This part carries a soft TPE tyre, 26 mm across and 14 mm wide, on the axle of a small cat toy, and spreads light into it. Distances run outward from the wheel's inner face. A fixed collar of the body, 13.8 mm in diameter and tapering to 9.4 mm over its last 2.3 mm, reaches in to 7.9 mm, and the wheel must turn round it. The axle has a shoulder at 8.1 mm, then a 3.2 mm square with 0.5 mm corner radii. Sprung barbs begin at 12.2 mm, stand 1.95 mm from the centre, and end with the axle at 13.6 mm. An LED shines onto the inner side about 9 mm from the centre. The torque is 7.8 mN m at most. Owners pull the wheel off by hand to clear hair and push it back. 200,000 are needed yearly.

Light has to pass through and TPE has to bond, so the hub is clarified PP, injection moulded in one piece.

The rim is 18.8 mm across with a 2.2 mm wall. That leaves 0.3 mm round the fixed collar, and puts the rim's end face in front of the LED, so the rim guides the light. Eight flutes outside it key the tyre.

A central boss, 6.4 mm across, ends at 8.1 mm against the axle's shoulder. Its square hole is 3.25 mm, with a 0.3 mm lead-in so that it finds the axle by feel. The hole ends at 11.95 mm, 0.25 mm short of the barbs. They need that room to latch, because the axle backs away while the wheel is pushed on.

Beyond the hole, a 4.7 mm hollow in the nose shelters the barbs and the axle's end. Pins from both mould halves meet there, so the hole needs no slide.

CAD program (FreeCAD, mm):

```python
"""Hub."""

import math
import FreeCAD as App
import Part
from FreeCAD import Vector

DRAFT = 0.7  # degrees, on the hollow in the nose
SLOPE = math.tan(math.radians(DRAFT))
WHEEL_W = 14
RIM_R = 9.4
RIM_WALL = 2.2
RIM_H = 7.4
WEB_Z = 11.6  # outer face of the hub's web
NOSE_R = 3.1
NOSE_HOLLOW_R = 2.35  # the axle's end stands in it
CATCH_Z = 12.2  # where the axle's barbs begin
SNAP_ROOM = 0.25  # behind the barbs, so that they latch though the axle backs away from a wheel that is pushed on
NOSE_FLOOR = CATCH_Z - SNAP_ROOM
HUB_BOSS_R = 3.2
HUB_BOSS_Z = 8.1
HUB_FLUTES = 8
LEAD_IN = 0.3  # at the mouth of the square hole
SQUARE, SQUARE_R, SQUARE_PLAY = 3.2, 0.5, 0.05  # drives the hub

Z_AXIS = Vector(0, 0, 1)


def post(x, y, root, tip, d):
    """A drafted round post or core pin from the height root to the height tip, where it is d across."""
    high = abs(tip - root)
    return Part.makeCone(d / 2 + high * SLOPE, d / 2, high, Vector(x, y, root), Vector(0, 0, tip - root))


def bezier(*points):
    """A Bezier curve in the XZ plane, from (radius, height) pairs."""
    curve = Part.BezierCurve()
    curve.setPoles([Vector(r, 0, z) for r, z in points])
    return curve


def turned(edges):
    """The solid of revolution round Z of a closed profile."""
    return Part.Face(Part.Wire(edges)).revolve(Vector(0, 0, 0), Z_AXIS, 360)


def hub_envelope():
    """The hub as the tyre meets it: rim, domed web, nose, and the flutes that key it."""
    nose_z = WHEEL_W - 0.1
    outline = Part.makePolygon([Vector(r, 0, z) for r, z in (
        (NOSE_R + 0.05, WEB_Z), (NOSE_R, nose_z), (0, nose_z), (0, 0), (RIM_R, 0), (RIM_R - 0.15, RIM_H))])
    dome = bezier((RIM_R - 0.15, RIM_H), (RIM_R - 0.2, RIM_H + 2), (NOSE_R + 3, WEB_Z - 0.4), (NOSE_R + 0.05, WEB_Z))
    body = turned(outline.Edges + [dome.toShape()])

    high = WEB_Z - 2
    flute = Part.makeCone(1 - high * math.tan(math.radians(1)), 1, high, Vector(RIM_R + 0.3, 0, 2))
    flutes = [flute.rotated(Vector(0, 0, 0), Z_AXIS, i * 360 / HUB_FLUTES) for i in range(HUB_FLUTES)]
    return body.cut(flutes)


def hub_hollow():
    """The room in the hub for the collar, round the boss that sits on the axle."""
    r, top = RIM_R - RIM_WALL, WEB_Z - RIM_WALL
    fillet_r = 0.6
    corner = Vector(HUB_BOSS_R + 0.1, 0, top)
    boss_edge = Vector(HUB_BOSS_R, 0, HUB_BOSS_Z)
    dome = bezier((r - 0.15, RIM_H - 0.4), (r - 0.2, RIM_H + 0.9), (NOSE_R + 2.2, top - 0.2), (HUB_BOSS_R + 0.1, top))
    dome_edge = dome.toShape()

    # the fillet's centre lies fillet_r inside both the dome and the boss's flank
    flank = boss_edge - corner
    inward = Vector(-flank.z, 0, flank.x).normalize()
    low, high = 0.5, 1.0
    for _ in range(60):
        t = (low + high) / 2
        along = dome_edge.tangentAt(t)
        centre = dome_edge.valueAt(t) + Vector(-along.z, 0, along.x).normalize() * fillet_r
        if (centre - corner).dot(inward) > fillet_r:
            low = t
        else:
            high = t
    on_dome = dome_edge.valueAt(t)
    on_flank = centre - inward * fillet_r
    middle = centre + (corner - centre).normalize() * fillet_r

    outline = Part.makePolygon([
        on_flank, boss_edge, Vector(0, 0, HUB_BOSS_Z), Vector(0, 0, 0), Vector(r, 0, 0), Vector(r - 0.15, 0, RIM_H - 0.4)])
    return turned(outline.Edges + [dome.toShape(0, t), Part.Arc(on_dome, middle, on_flank).toShape()])


def rounded_square(side, radius, z):
    """The outline of a square with rounded corners, centred on Z."""
    h = side / 2
    k = h - radius
    m = k + radius * math.sqrt(0.5)
    edges = []
    for c, s in ((1, 0), (0, 1), (-1, 0), (0, -1)):
        a, b, mid, d = [Vector(c * x - s * y, s * x + c * y, z) for x, y in ((h, -k), (h, k), (m, m), (k, h))]
        edges += [Part.LineSegment(a, b).toShape(), Part.Arc(b, mid, d).toShape()]
    return Part.Wire(edges)


def hub_bore():
    """The square hole for the axle, with its lead-in."""
    sections = []
    for z, wider in ((HUB_BOSS_Z, LEAD_IN), (HUB_BOSS_Z + LEAD_IN, 0), (NOSE_FLOOR, 0)):
        sections.append(rounded_square(SQUARE + SQUARE_PLAY + 2 * wider, SQUARE_R + wider, z))
    return Part.makeLoft(sections, True, True)


hub = hub_envelope().cut([hub_hollow(), hub_bore(), post(0, 0, WHEEL_W, NOSE_FLOOR, 2 * NOSE_HOLLOW_R)])

result = hub
Part.show(result)
```
